Inside the water tank of a robot car a small pump lies on the floor. Design the piece that holds it down.
- Pump: cylinder, 24 mm in diameter, its axis 1.5 mm below the tops of two bosses, midway between them and square to their line.
- Bosses: 34 mm apart, 6.2 mm across, each with a blind hole for a 2.9 × 13 mm tapping screw that may go in 11.5 mm.
- The hose rises from the pump 19 mm to one side of the boss line and 7 mm off the pump's axis, toward one boss; it is 12 mm thick. On the other side of the boss line the pump bears on the floor as far as 16.5 mm out.
- The tank's walls are 23.5 mm from the middle, along the boss line.
- If a pupil lifts the car by its hose, the pump is pulled up with 13 N.
- Always wet, in tap water. The pump must not rattle.
- Straight-opening mould. 1,000 a year.

The pump has to be pressed down, not just fenced in. The saddle is an arch with two flat feet, moulded in polypropylene, which stays sound in water and gives a little.

The arch has the pump's 12 mm radius, but its centre is 0.3 mm lower than the pump's. Tightening the screws therefore springs it onto the pump, which stops the rattle and takes up tolerances.

Arch and feet are 1.5 mm thick. That leaves 11.5 mm of the 13 mm screw in the boss, as allowed. The piece is 42 mm long, which clears the tank's walls, and 8 mm wide, well clear of the hose.

The hose pulls 19 mm to one side of the saddle, so the pump levers on its far end, 16.5 mm to the other side, which presses on the floor with 13 × 19/16.5 = 15 N. The saddle therefore holds down 13 + 15 = 28 N. The foot nearer to the hose carries the most, 13 × 24/34 + 15/2 = 17 N, about 4 mm from screw to arch: 17 × 4/3 = 23 MPa, about three quarters of the 30 MPa or so that polypropylene yields at. It holds, but with little to spare. The arch is open below, so the mould pulls straight.

The part in CadQuery (millimetres):

```python
"""Pump saddle. The origin is between its feet."""

import cadquery as cq

M3_CLEAR = 3.2
TANK_WALL = 1.5
PUMP_D = 24
SADDLE_SCREWS = 34
SADDLE_Z = 15
SADDLE_W = 8
SADDLE_T = 1.5
DRAFT, ROOT_R = 1, 0.6  # mouldings

PUMP_Z = TANK_WALL + PUMP_D / 2
SADDLE_SINK = SADDLE_Z - PUMP_Z + 0.3  # its arch is 0.3 lower than the pump

arch = cq.Workplane("XZ", origin=(0, 0, -SADDLE_SINK))
plan = cq.Sketch().rect(SADDLE_SCREWS + SADDLE_W, SADDLE_W).vertices().fillet(3)
screws = (
    cq.Workplane("XY")
    .rarray(SADDLE_SCREWS, 1, 2, 1)
    .circle(M3_CLEAR / 2)
    .extrude(SADDLE_T)
)

saddle = (
    cq.Workplane("XZ")
    .rect(2 * SADDLE_SCREWS, 2 * SADDLE_T)
    .extrude(SADDLE_W, both=True)
    .union(arch.circle(PUMP_D / 2 + SADDLE_T).extrude(SADDLE_W, both=True))
    .edges("|Y")
    .edges(cq.selectors.BoxSelector((-PUMP_D, -SADDLE_W, 0), (PUMP_D, SADDLE_W, PUMP_D)))
    .fillet(ROOT_R)
    .cut(arch.circle(PUMP_D / 2).extrude(SADDLE_W, both=True))
    .intersect(cq.Workplane("XY").placeSketch(plan).extrude(PUMP_D, taper=DRAFT))
    .cut(screws)
)

result = saddle
```
